An upright carries the touch screen and camera of a delivery robot, and hides their cables. Heights are from the top of the aluminium foot plate to which it is welded.

- Screen mount, on the rear face: 140 mm wide plate, four M4 screws at ±56 mm, heights 483 and 535.
- Removable rear cover: same width, M4 screws at ±56 mm, heights 24, 237 and 450.
- Camera hood, on the front: two 4.2 mm screws at ±62 mm, height 555, driven from behind.
- Camera: 90 mm wide; its back and plug reach in through the front above 545.
- Screen housing: its underside is at 575 over the front face and falls 8.5° rearward.
- The cargo wall is 41 mm behind the column's centre. Plugged 12 mm holes in it pass a driver to the screen mount's screws and, with the mount off, to the hood's.

A person may lean on the screen with 200 N at 681 mm. Painted, indoors; 200 needed yearly.

Cables and screws have to be reached from behind, so the column is an open C and not a tube. It is laser cut from 2.66 mm 5052 sheet, which folds without cracking, and bent four times: rear lips first, then sides.

The section is 160 × 40 mm. The rear opening of 92 mm leaves two 34 mm lips, wide enough for pressed-in M4 nuts. A lean of 200 N gives 136 N m at the foot. Over about 7,400 mm³ that is 18 MPa, low enough even where welding has softened the sheet, and the column bends about 1.6 mm at the height of the load.

The top slopes with the housing, from 573 mm at the front to 569 mm at the rear. A notch 98 mm wide lets the camera in. Holes of 10 mm in the lips pass a driver to the hood's screws.

The model, in OpenSCAD:

```openscad
// Column.

$fn = 96;

SIDES = [-1, 1];  // the robot's right, then its left
HEAVY_T = 2.66;
PLATE_T = 7.94;
FORMED_WALL = 2.8;
CLEAR_4 = 4.5;  // clearance hole
COVER_TOP = 243;
DECK_TOP = COVER_TOP - FORMED_WALL;
COLUMN_W = 160;
COLUMN_D = 40;
COLUMN_BEND = 5;
PACKER_T = 3.04;
FOOT_Z = DECK_TOP + PACKER_T;
FOOT_TOP = FOOT_Z + PLATE_T;
COLUMN_TOP_FRONT = 824.5;
COLUMN_TOP_REAR = 820;
COLUMN_OPENING = 92;
COLUMN_NUT_X = 56;
DRIVER_WAY = 10;
BACK_COVER_SCREWS = [275, 488, 701];
MOUNT_SCREWS = [734, 786];
HOOD_Z = 806;
HOOD_SCREWS = 124;
CAMERA_NOTCH = 98;
CAMERA_BEND_Z = 796;
CLINCH_4 = 5.4;  // shank

front = COLUMN_TOP_FRONT - FOOT_TOP;
rear = COLUMN_TOP_REAR - FOOT_TOP;
flat = COLUMN_D / 2 - COLUMN_BEND - HEAVY_T;
eps = 1;

module rounded_rectangle(w, h, r) {
    offset(r = r)
        square([w - 2 * r, h - 2 * r], center = true);
}

module column_nuts() {
    for (z = concat(BACK_COVER_SCREWS, MOUNT_SCREWS), s = SIDES)
        translate([s * COLUMN_NUT_X, z - FOOT_TOP])
            children();
}

module hood_screws() {
    for (s = SIDES)
        translate([s * HOOD_SCREWS / 2, HOOD_Z - FOOT_TOP])
            children();
}

module profile() {
    difference() {
        rounded_rectangle(COLUMN_W, COLUMN_D, COLUMN_BEND + HEAVY_T);
        rounded_rectangle(COLUMN_W - 2 * HEAVY_T, COLUMN_D - 2 * HEAVY_T, COLUMN_BEND);
        translate([-COLUMN_OPENING / 2, 0])
            square([COLUMN_OPENING, COLUMN_D]);
    }
}

module column() {
    difference() {
        linear_extrude(front)
            profile();

        // the top follows the screen housing's lean
        rotate([90, 0, 90])
            linear_extrude(2 * COLUMN_W, center = true)
                polygon([
                    [-flat, front], [flat, rear], [COLUMN_D, rear],
                    [COLUMN_D, front + eps], [-flat, front + eps]
                ]);

        // front wall
        rotate([90, 0, 0])
            linear_extrude(COLUMN_D) {
                translate([0, front])
                    rounded_rectangle(CAMERA_NOTCH, 2 * (COLUMN_TOP_FRONT - CAMERA_BEND_Z), 3);
                hood_screws()
                    circle(d = CLEAR_4);
            }

        // rear flanges
        translate([0, COLUMN_D, 0])
            rotate([90, 0, 0])
                linear_extrude(COLUMN_D) {
                    column_nuts()
                        circle(d = CLINCH_4);
                    hood_screws()
                        circle(d = DRIVER_WAY);  // the hood's screws and their driver pass here
                }
    }
}

column();
```
